The motor of an underwater thruster needs a housing round its spinning rotor. The motor runs flooded and is cooled by sea water. The same thruster is mounted upright or upside down, and must fill and empty both ways.

x runs forward along the shaft, and angles are taken from the top, the side away from the hull. Behind is the motor's base, 48 mm across at x = 77, with a spigot of 40.94 mm up to x = 85 and two M3 threads at x = 81.5, ±115°. In front, a nose cone 48 mm across seats at x = 122, with an M42 x 1 male thread reaching back to x = 115. The rotor is 36.5 mm across, from x = 91 to 126, at up to 6,800 rpm. Three leads leave at the bottom between x = 80 and 89, 9 mm wide overall. A foot with a saddle of 24.1 mm radius lies underneath. Make 1,600 a year.

Both neighbours are round and 48 mm across, so this is a plain tube: 6061-T6, turned inside and out, then black anodised against salt.

The bore is 41 mm, to fit the spigot, and leaves 2.25 mm round the rotor. The wall is 3.5 mm, or 3 mm at the M42 x 1 thread in the front 7 mm. The saddle's radius keeps the outside at 48 mm.

Two countersunk holes at the aft end take the M3 screws. A notch 14 mm wide and 14 mm long at the bottom lets the leads pass and the can slide on over them.

For water there are two 3 mm holes at ±135°, low when the thruster is upright, and two 2 mm holes at ±30°, low when it is upside down. Sixteen shallow flats run round the middle and leave at least 3.1 mm of wall.

CAD program (FreeCAD, mm):

```python
"""Motor can."""

import math

import FreeCAD as App
import Part
from FreeCAD import Vector

POD_R, CAN_X, CAN_BORE, NOSE_THREAD = 24, (77, 122), 41, 42
FLATS, FLATS_X, FLATS_R = 16, (88, 113), 23.6
DRAIN_X, DRAIN_ANGLES, DRAIN_D = 86, (-30, 30), 2  # they empty the can when the thruster is upside down
CAN_SCREW_X, CAN_SCREW_ANGLES, CAN_NOTCH = 81.5, (-115, 115), (14, 14)
FLOOD_X, FLOOD_ANGLES, FLOOD_D = 100, (-135, 135), 3
AHEAD = Vector(1, 0, 0)


def round_pod(angle, x, radius):
    """A place on the pod at that angle from the top, looking outward."""
    return App.Placement(Vector(), App.Rotation(AHEAD, angle)) * App.Placement(Vector(x, 0, radius), App.Rotation())


def hole(place, radius, depth):
    """A drill that starts 1 mm outside the place and goes to that depth below it."""
    drill = Part.makeCylinder(radius, depth + 1, Vector(0, 0, -depth))
    return drill.transformed(place.toMatrix())


def sink(place, radius):
    """A 90 degree countersink with that radius at the place, carried on 1 mm outward."""
    cone = Part.makeCone(0, radius + 1, radius + 1, Vector(0, 0, -radius))
    return cone.transformed(place.toMatrix())


CAN_THREAD_L, CAN_SINK = 7, 7.2

(start, end), bore, thread = CAN_X, CAN_BORE / 2, NOSE_THREAD / 2
inside = [(end, thread), (end - CAN_THREAD_L, thread), (end - CAN_THREAD_L, bore), (start + 0.5, bore), (start, bore + 0.5)]
outside = [(start, POD_R - 0.3), (start + 0.3, POD_R), (end - 0.5, POD_R), (end, POD_R - 0.5)]
points = [Vector(x, r, 0) for x, r in outside + inside]
can = Part.Face(Part.makePolygon(points + points[:1])).revolve(Vector(0, 0, 0), AHEAD, 360)

flats_l = FLATS_X[1] - FLATS_X[0]
corner_r = FLATS_R / math.cos(math.pi / FLATS)
angles = [math.radians((i + 0.5) * 360 / FLATS) for i in range(FLATS)]
corners = [Vector(FLATS_X[0], corner_r * math.cos(a), corner_r * math.sin(a)) for a in angles]
prism = Part.Face(Part.makePolygon(corners + corners[:1])).extrude(AHEAD * flats_l)
ring = Part.makeCylinder(POD_R + 2, flats_l, Vector(FLATS_X[0], 0, 0), AHEAD)
can = can.cut(ring.cut(prism))

can = can.cut(Part.makeBox(*CAN_NOTCH, 14, Vector(start, -CAN_NOTCH[1] / 2, -POD_R - 7)))

for angle in CAN_SCREW_ANGLES:
    place = round_pod(angle, CAN_SCREW_X, POD_R)
    can = can.cut(hole(place, 1.7, 6)).cut(sink(place, CAN_SINK / 2))
for angle in FLOOD_ANGLES:
    can = can.cut(hole(round_pod(angle, FLOOD_X, POD_R), FLOOD_D / 2, 6))
for angle in DRAIN_ANGLES:
    can = can.cut(hole(round_pod(angle, DRAIN_X, POD_R), DRAIN_D / 2, 6))

result = can.removeSplitter()
Part.show(result)
```
